Two wheels run side by side under the middle of each mower track, and need a fixed axle. Along it, from one end, come a 5 mm spacer, a 50 mm hub, a 22 mm spacer, a second 50 mm hub and another 5 mm spacer. Each hub has two sealed 6204 bearings, 20 mm bore, whose inner rings must be clamped through the whole row.

The set hangs between two 5 mm beam plates, 134 mm apart inside, with a 1 mm shim at each end. Each plate has a 13 mm hole for an M12 x 30 screw under a 5 mm washer. Over a hump the whole machine, 2.5 kN, may stand on this one axle. It works in mud; 800 a year.

The row of hubs and spacers is 132 mm long. I make the axle 131.6 mm, 0.2 mm short at each end, so that the screws squeeze the bearing rings and not the axle.

Ground 20 mm shafting already has the finish and fit that the bearings need. It is only cut to length, chamfered by 0.8 mm and tapped M12 at both ends. The thread is 22 mm deep; the screw reaches 30 - 5 - 5 - 1 - 0.2 = 18.8 mm into it, so it can't bottom.

With 1.25 kN on each wheel, 33.5 mm from the middle of its beam plate, the bending moment is 42 N m. On a solid 20 mm section that makes 53 MPa, low for hardened shaft steel.

The model, in CadQuery:

```python
"""Middle axle."""

from math import radians, tan
import cadquery as cq

SIDES = (-1, 1)  # left, right
HUB_W = 50
AXLE_D = 20
B6204 = (20, 47, 14)
SHORT_SPACER = 5
LONG_SPACER = HUB_W - 2 * B6204[2]
TWIN = (HUB_W + LONG_SPACER) / 2  # the middle wheels stand this far from the track's centre line
MIDDLE_HALF = TWIN + HUB_W / 2 + SHORT_SPACER


def tapped(d, pitch, face_z, way, depth, drilled):
    """A blind tapped hole on the axis, with the drill's point."""
    core = round(d - pitch + 0.01, 1) / 2
    profile = [(0, 0), (d / 2, 0), (d / 2, depth), (core, depth), (core, drilled), (0, drilled + core * tan(radians(20)))]
    return (
        cq.Workplane("XZ")
        .polyline([(r, face_z + way * z) for r, z in profile])
        .close()
        .revolve(360, (0, 0, 0), (0, 1, 0))
    )


AXLE_TAP, AXLE_DRILL, AXLE_PLAY = 22, 27, 0.2


def axle(half):
    """Ground 20 h6 shafting, tapped M12 at both ends; the two screws are tightened against each other, dry, and clamp the bearings' inner rings."""
    end = half - AXLE_PLAY
    shaft = cq.Workplane("XY").circle(AXLE_D / 2).extrude(end, both=True)
    shaft = shaft.faces("|Z").edges().chamfer(0.8)
    for s in SIDES:
        shaft = shaft.cut(tapped(12, 1.75, s * end, -s, AXLE_TAP, AXLE_DRILL))
    return shaft


result = axle(MIDDLE_HALF)
```
